On top of a sorting robot's chassis, a removable lid in the operator's orange covers the battery and electronics, and lets out the 64 m³/h that a cooling fan blows up round an electronics box. The opening measures 556 × 332 mm about the turning axis, and beyond x = ±217 the covers along its sides are cut back round the deck's posts; the lid rests only on ledges at both ends, which begin at x = ±231 and have M5 threads at (±245,±140). The box below spans x −74 to 210 and y ±172, with its top 13 mm under the lid; a deck 20 mm above the lid keeps off drips and loads. Yearly need: 500.

Nothing stands on this lid, so it can be a flat 3 mm sheet of ABS, coloured through and routed to shape with no mould; a laser would melt its edges and give off hydrogen cyanide. It measures 554 × 330 mm, which leaves a 1 mm seam all round, except where the side covers are cut back at the corners. Four 10.5 mm holes take M5 × 10 screws, with sleeves and washers, into the ledges.

The air leaves through 24 slots of 6 × 100 mm, in two rows centred over the box at x = 68. Together they open about 14,200 mm², so 64 m³/h passes at only 1.25 m/s. Bare slots are enough because the deck shelters them.

The cost of a plain sheet is some sag. Between ledges 462 mm apart it hangs an estimated 5 mm under its own weight, with the slots counted. That stays clear of the box 13 mm below only while the lid is free to grow. Its screws stand 490 mm apart, and ABS grows about 0.04 mm per kelvin more than the steel under it. Held fast at both ends and some 20 K warmer, the lid would bow down about 13 mm from those 0.8 mm, onto the box and across the air's way out. So each screw clamps a 15 mm washer onto a 9 mm sleeve 3.5 mm long, and not onto the 3 mm sheet, which slides beneath. The 10.5 mm holes leave 0.75 mm round each sleeve, so the lid can grow 1.5 mm between its ends, enough for over 35 K. A slimmer sleeve would sink into the ledge's 6.4 mm holes, which hold the clinch nuts. The lid's sag should still be tested warm.

The model, in CadQuery:

```python
"""Top lid."""

import cadquery as cq

SKIN = 3
SEAM_X = 277
LID_Y = 165
VENT, VENT_PITCH, VENT_COUNT = (6, 100), (20, 150), 12  # two rows of slots in the top lid
LID_SCREW = (245, 140)
BOX_X = 68
LID_HOLE = 10.5  # round a 9 mm sleeve on each M5 screw, so that the lid can slide as it warms

lid = (
    cq.Workplane("XY")
    .box(2 * SEAM_X, 2 * LID_Y, SKIN, centered=(True, True, False))
    .edges("|Z")
    .fillet(3)
    .faces(">Z")
    .workplane(origin=(0, 0, 0))
    .rect(2 * LID_SCREW[0], 2 * LID_SCREW[1], forConstruction=True)
    .vertices()
    .hole(LID_HOLE)
    .faces(">Z")
    .workplane(origin=(BOX_X, 0, 0))  # the deck shelters them
    .rarray(*VENT_PITCH, VENT_COUNT, 2)
    .slot2D(VENT[1], VENT[0], 90)
    .cutThruAll()
)

result = lid
```
